Front panel of a 3U laboratory chiller, 600 a year. Positions are (x right, z up) from its centreline and lower edge. The rack wants 482.6 x 132.5 mm, with M6 fixings 465.1 x 57.15 mm apart about (0, 66.25). Behind it, wire guards with M4 eyes on a 105 mm square cover 116 mm air openings at (-145, 66.25) and (-25, 66.25). Handles 20 mm wide stand on it at x ±208.5, z 5 to 117. Their M4 screws, at z 14 and 108, pass to threads in the tray and carry up to 400 N. The tray has 5.2 mm holes at x ±208.5, z 72 and 92, to hold the panel before the handles go on. An M4 thread behind (52, 86) must earth it. A 75 x 59 mm touchscreen sits in it at (142, 86), with 6 mm bezel bosses 88 x 52 mm apart.

The rack fixes the outline, so thickness and holes are what I choose. The panel is flat 5052-H32 aluminium, laser cut and powder coated, which needs no press tool at 600 a year.

The guard screws must be flush, because the left handle's foot covers part of two of them. An M4 countersink is 2 mm deep. In 2 mm sheet nothing would remain under the head; 3 mm leaves a 1 mm land. The countersink at (52, 86) stays free of powder, so its screw earths the panel.

Handle holes are 5.2 mm, so the screws still meet the tray's threads if a bend is slightly off, and the pull goes into the tray. Four 4 mm holes take pressed-in studs that hold the panel before the handles are fitted.

The rack slots are 6.8 mm wide and open at the ends. The screen window is 76 x 60 mm, 0.5 mm clear all round.

The model, in CadQuery:

```python
"""Front panel."""

import cadquery as cq

BOTH = (-1, 1)
WIDE = 5.2  # for M4 where a bend lies between the holes that meet
SUNK = 2.24  # head to thread, ISO 10642
SUNK_HOLE = {3: 4, 4: 5}  # opened to leave a land under the countersink
PANEL_W, PANEL_H, PANEL_T = 482.6, 132.5, 3  # IEC 60297, 3U
RACK_X, RACK_Z, RACK_SLOT = 465.1, 57.15, 6.8  # IEC 60297, for M6; the chassis lies on the rack's support rails
AIR_D, AIR_X, FAN_PITCH = 116, (-145, -25), 105
HANDLE_X, HANDLE_Z, HANDLE_PITCH = 208.5, 61, 94
SCREEN_X, SCREEN_Z, SCREEN_W, SCREEN_H = 142, 86, 72, 54
BOSS_GRID = (88, 52)
BOSS_D = 6


def four(places, x, y):
    return [(px + s * x / 2, py + t * y / 2) for px, py in places for s in BOTH for t in BOTH]


# Places on the front face, as (x, z)
AIR_INLETS = [(x, PANEL_H / 2) for x in AIR_X]
GUARD_SCREWS = four(AIR_INLETS, FAN_PITCH, FAN_PITCH)
HANDLE_SCREWS = [(s * HANDLE_X, HANDLE_Z + t * HANDLE_PITCH / 2) for s in BOTH for t in BOTH]
PANEL_SCREW = [(52, SCREEN_Z)]
PANEL_STUDS = [(s * HANDLE_X, z) for s in BOTH for z in (72, 92)]  # flush under the paint
SCREEN = (SCREEN_X, SCREEN_Z)
BOSSES = four([SCREEN], *BOSS_GRID)


panel = (
    cq.Workplane("XZ", origin=(0, 0, PANEL_H / 2))
    .rect(PANEL_W, PANEL_H)
    .extrude(-PANEL_T)
    .edges("|Y")
    .fillet(2)
    .rarray(PANEL_W, RACK_Z, 2, 2)
    .slot2D(PANEL_W - RACK_X + 2 + RACK_SLOT, RACK_SLOT)
    .cutBlind(-PANEL_T)
)

panel = (
    panel.center(0, -PANEL_H / 2)
    .pushPoints(AIR_INLETS)
    .hole(AIR_D)
    .pushPoints(HANDLE_SCREWS)
    .hole(WIDE)
    .pushPoints(PANEL_STUDS)
    .hole(4)
    .pushPoints(BOSSES)
    .hole(BOSS_D + 0.8)
    .pushPoints([SCREEN])
    .rect(SCREEN_W + 4, SCREEN_H + 6)
    .cutBlind(-PANEL_T)
    .pushPoints(GUARD_SCREWS + PANEL_SCREW)
    .cskHole(SUNK_HOLE[4], 4 * SUNK, 90)
)

result = panel
```
